Five of these hold a robot's two chassis plates apart, so we need 5,000 a year. The lower plate is 4.76 mm steel, the upper one 3.04 mm aluminium; the gap between them is 134.3 mm. Both have 6.6 mm holes for M6 x 14 screws, driven from outside, and the fitter holds the pillar by hand meanwhile.

As the worst case, let one pillar alone carry the laden robot: 500 N downward, and 68 N sideways from an emergency stop. Dry, indoors.

Compression is trivial here, so the sideways 68 N decides. With both ends clamped the moment is 68 x 134.3 / 2 = 4,570 N mm. A 15.875 mm round bar with an M6 thread in its end has a section modulus of 385 mm³, which gives 12 MPa: little for 6061-T6.

That bar also leaves 4.9 mm of metal round the thread, and a broad square face for each plate to seat on. Thinner bar would carry the load, but would seat worse and be harder to hold.

It is sawn, then faced to 134.3 and tapped at both ends on the lathe. The threads are 14 deep. The screws enter 9 mm through the steel plate and 11 through the aluminium one, so they never bottom. Both ends are alike, so it can't be fitted upside down. A 0.5 mm chamfer takes off the sharp edges.

The part in build123d (millimetres):

```python
"""Pillar."""

from build123d import *

UP = (0, 0, 1)
DOWN = (0, 0, -1)
ROD_D = 15.875
PITCH = {3: 0.5, 4: 0.7, 5: 0.8, 6: 1.0}  # ISO metric coarse
LEAD_IN = 0.5
PILLAR_L = 134.3
END_THREAD = 14


def pin(start, way, d, length):
    return Solid.make_cylinder(d / 2, length, Plane(start, z_dir=way))


def tapped(mouth, way, d, deep):
    """A blind tapped hole, drilled three pitches deeper than its thread."""
    return pin(mouth, way, d, deep).fuse(pin(mouth, way, d - PITCH[d], deep + 3 * PITCH[d]))


d = ROD_D
length = PILLAR_L

with BuildPart() as bar:
    Cylinder(d / 2, length, align=(Align.CENTER, Align.CENTER, Align.MIN))
    chamfer(bar.edges().filter_by(GeomType.CIRCLE), LEAD_IN)
    add([tapped((0, 0, 0), UP, 6, END_THREAD), tapped((0, 0, length), DOWN, 6, END_THREAD)], mode=Mode.SUBTRACT)

result = bar.part
```
